On each side of a short outdoor stair, one upright joins the handrail of the upper floor to that of the steps. It stands on the first tread, which is the datum. The upper handrail meets it at 1,250 mm, with a knee bar at 740. The sloping handrail leaves it at 802 mm, with its own knee bar between 254 and 302. All four butt against flat faces, on two opposite sides. A person may push with 500 N at the top handrail. The open top takes a standard plug for 50 × 50 × 2.5 tube. Twelve are needed a year.

Rails that butt on from two opposite sides want flat faces, so this is square tube rather than round. The plug settles the size: 50 × 50 × 2.5. I check it as if it stood alone, with no help from the rails: 500 N at 1,250 mm is 625 N m, which gives about 90 MPa in S235.

The length is 1,285 mm, which carries the post 35 mm past the top handrail's axis, so the rail's weld stays clear of the open end. There are no holes. The tube is sawn square at both ends, welded to the tread and the rails, and painted; the plastic plug goes in last, away from the heat.

The part in FreeCAD (millimetres):

```python
"""Stair post."""

import FreeCAD as App
import Part
from FreeCAD import Vector

POST = (50, 50, 2.5)
POST_TOP = 3535
END_TOP = 2440
END_ROOF_T = 8
END_WEB_TOP = END_TOP - END_ROOF_T
TREADS = [(565 + 160 * k, -182 * (k + 1)) for k in range(3)]


def rounded_bar(width, height, radius, length):
    bar = Part.makeBox(width, height, length, Vector(-width / 2, -height / 2, 0))
    upright = [e for e in bar.Edges if e.BoundBox.ZLength > length / 2]
    return bar.makeFillet(radius, upright)


def box_section(width, height, wall, length):
    outer = rounded_bar(width, height, 2 * wall, length)
    inner = rounded_bar(width - 2 * wall, height - 2 * wall, wall, length)
    return outer.cut(inner)


result = box_section(*POST, POST_TOP - END_WEB_TOP - TREADS[0][1])
Part.show(result)
```
